Needed: the visible neck of a reception robot, 100 a year. It turns with the head, 60 degrees each way. Datum: centre of the top of the neck joint's flange, z up.

- Flange: 40 mm across, 6 mm thick, four M3 threads at ±10.5 mm both ways.
- Two head brackets stand on this part. Their 3 mm feet cover 66 × 32 mm and are clamped through it by the flange's M3 × 12 screws. Cables rise through the centre in a 14 mm hole.
- Below: the chest's top at z −8, and round the neck a fixed collar with a 119 mm hole, its top at z −5.5.
- Above: a ball surface of 91 mm radius, centred at z 112, nods with the head and dips into the neck. It must not touch, and a child's finger must not get in.
- Load: 1.2 kg of head and a turning torque of 6 Nm.
- Indoors, in plain view.

A tube with a floor does both jobs: the floor is clamped between flange and brackets, and the tube hides them. I print it upright in ABS. The screws squeeze the floor, so it is printed solid and 3 mm thick; 3 mm of bracket and 3 mm of floor leave 6 mm of each M3 × 12 screw in the flange. The 6 Nm puts about 100 N on each screw at its 14.8 mm radius, to be held by friction.

Outside it is 116 mm across, 1.5 mm clear of the collar all round. The wall is 2 mm. The top edge follows from the ball: at an inner radius of 56 mm, 73 mm below the ball's centre, the edge is 92 mm away from it, which leaves a 1 mm gap at every nod. The tube ends at z −6, just inside the collar's hole and 2 mm over the chest. A rim under the floor, 2 mm deep with a 40.6 mm bore, centres the part on the flange.

The model, in build123d:

```python
"""Neck sleeve. Heights count from the ground; the top of the joint's flange, the brief's datum, lies at z = 1338."""

from build123d import *

CHEST_TOP = 1330
NECK_D = 116
NECK_TOP = 1377
HEAD_WALL = 2
CLEAR = {2: 2.4, 2.5: 2.9, 3: 3.4, 4: 4.5, 5: 5.5, 6: 6.6, 8: 9, 10: 11}
PLATE = 3
OUTPUT_D = 40
CARTRIDGE = 48
OUTPUT_HOLES = [(x, y) for x in (-10.5, 10.5) for y in (-10.5, 10.5)]
BEAM_Z = 1290


def point(place, *xyz):
    return (place * Pos(*xyz)).position


def way(place, *xyz):
    return (point(place, *xyz) - place.position).normalized()


def rod(d, start, along, length):
    return Solid.make_cylinder(d / 2, length, Plane(origin=start, z_dir=along))


def bores(d, spots, z0, z1, place=Location()):
    """Round tools along the z of place, one at each spot."""
    return [rod(d, point(place, x, y, z0), way(place, 0, 0, z1 - z0), abs(z1 - z0)) for x, y in spots]


def outline(points, plane=Plane.XY):
    """A face through points (x, y), or (x, y, radius) at a rounded corner."""
    with BuildSketch(mode=Mode.PRIVATE) as sketch:
        Polygon(*[p[:2] for p in points], align=None)
        for p in points:
            if len(p) == 3:
                fillet(sketch.vertices().sort_by_distance((*p[:2], 0))[0], p[2])
    face = sketch.sketch.face()
    return plane.location * (face if face.normal_at().Z > 0 else -face)


def spun(profile):
    """A solid of revolution about z through points (radius, z)."""
    return Solid.revolve(outline(profile, Plane.XZ), 360, Axis.Z)


with BuildPart() as sleeve:
    r, floor = NECK_D / 2, BEAM_Z + CARTRIDGE
    add(spun([(r, CHEST_TOP + 2), (r, NECK_TOP), (r - HEAD_WALL, NECK_TOP), (r - HEAD_WALL, floor + PLATE), (7, floor + PLATE), (7, floor), (OUTPUT_D / 2 + 0.3, floor),
              (OUTPUT_D / 2 + 0.3, floor - 2), (OUTPUT_D / 2 + 3, floor - 2), (OUTPUT_D / 2 + 5, floor), (r - HEAD_WALL, floor), (r - HEAD_WALL, CHEST_TOP + 2)]))
    add(bores(CLEAR[3], OUTPUT_HOLES, floor - 1, floor + 5), mode=Mode.SUBTRACT)

result = sleeve.part
```
